- This upright shaft turns the counting disc of a pharmacy machine. Heights are from the lower bearing's underside.
- Two 608 bearings, 8 mm bore: 0 to 7 and 12 to 19 mm. The shaft must not slip through them either way; 1.5 mm is free below and above the pair.
- Lip seal for 8 mm: 20.5 to 27.5 mm.
- Coupling, 8 mm bore: up to −1.5 mm, its set screw at −6.5 mm. The motor's shaft ends at −13 mm.
- Disc hub, 8.02 mm bore: 28.5 to 42 mm. It rests on and is driven by a 3 mm cross pin at 30 mm.
- A 0.5 mm wave washer and an M5 hand nut, 11.5 mm high, hold the hub down.
- Loads: 1.7 N m in a jam; a hand leaning on the disc's rim gives 4 N m of bending.
- Pill dust, damp wiping. 200 a year.

Bearings, seal, coupling and hub all ask for 8 mm, so the shaft is one plain diameter from −12 mm up to 41 mm, with an M5 end above. It is turned from stainless 303, which cuts well and bears damp wiping, then ground for bearings and seal.

Two circlip grooves, 7.6 mm in diameter and 0.9 mm wide, lie just outside the bearing pair and fit the 1.5 mm left there. The 8 mm part stops 1 mm below the hub's top, so the nut presses on the hub and not on the shaft's shoulder. A flat 1 mm deep takes the coupling's screw.

The pin's hole is 2.98 mm, for a press fit. There the jam torque gives about 1,700 / 68 = 25 MPa. The leaning hand gives up to 4,000 / 18.5 = 216 MPa there, just below the steel's yield of about 240 MPa, and 4,000 / 43 = 93 MPa at the upper groove.

The model, in build123d:

```python
"""Spindle. The model's z = 0 is its lower end, 12 mm below the lower bearing's underside.
The constants with Z in their names are heights in the machine, where that underside is at 350."""

from build123d import *

Y = Vector(0, 1, 0)
CUT = Mode.SUBTRACT
DISC_Z = 359
HUB_RECESS = 1
HUB_H = 34
HUB_HOLLOW_H = 20.5
HUB_Z = DISC_Z - HUB_RECESS
SPINDLE_D, SPINDLE_Z0, SPINDLE_THREAD, SPINDLE_THREAD_L = 8, 338, 5, 12
SPINDLE_Z1 = HUB_Z + HUB_H - 1
DRIVE_PIN_D = 3
DRIVE_PIN_SEAT = 2.98
DRIVE_PIN_Z = HUB_Z + HUB_HOLLOW_H + DRIVE_PIN_D / 2
BEARING_W = 7
BEARING_Z = (350, 362)
CLIP_D = 7.6
CLIP_GROOVE = 0.9
SHAFT_FLAT, SPINDLE_FLAT_L = 7, 9  # across the flats of motor shaft and spindle


def facing(point, way, x_dir=None):
    return Plane(origin=point, x_dir=x_dir, z_dir=way).location


def outline(*points, plane=Plane.XY):
    """A polygon; a third number rounds that corner."""
    with BuildSketch() as sketch:
        Polygon(*[p[:2] for p in points], align=None)
        for x, y, r in (p for p in points if len(p) > 2):
            fillet(sketch.vertices().sort_by_distance((x, y, 0))[0], r)
    return plane * sketch.sketch


def turned(*points):
    """The half section of a round piece, as radius and height."""
    return outline(*points, plane=Plane.XZ)


def slab(x0, x1, y0, y1, z0, z1, mode=Mode.ADD):
    with Locations((min(x0, x1), min(y0, y1), min(z0, z1))):
        Box(abs(x1 - x0), abs(y1 - y0), abs(z1 - z0), align=Align.MIN, mode=mode)


CLIP_GROOVES = (BEARING_Z[0] - CLIP_GROOVE - SPINDLE_Z0, BEARING_Z[1] + BEARING_W - SPINDLE_Z0)  # lower flanks

r, thread, top = SPINDLE_D / 2, SPINDLE_THREAD / 2, SPINDLE_Z1 - SPINDLE_Z0
end = top + SPINDLE_THREAD_L
with BuildPart() as spindle:
    revolve(turned((0, 0), (r - 0.5, 0), (r, 0.5), (r, top - 1.5), (r - 0.7, top), (thread - 0.6, top), (thread - 0.6, top + 2), (thread, top + 2),
                   (thread, end - 0.6), (thread - 0.6, end), (0, end)), Axis.Z)
    for z in CLIP_GROOVES:
        revolve(turned((CLIP_D / 2, z), (r, z), (r, z + CLIP_GROOVE), (CLIP_D / 2, z + CLIP_GROOVE)), Axis.Z, mode=CUT)
    slab(-r, r, -r, r - SHAFT_FLAT, 0, SPINDLE_FLAT_L, CUT)
    with Locations(facing((0, 0, DRIVE_PIN_Z - SPINDLE_Z0), Y)):
        Cylinder(DRIVE_PIN_SEAT / 2, 2 * SPINDLE_D, mode=CUT)

result = spindle.part
```
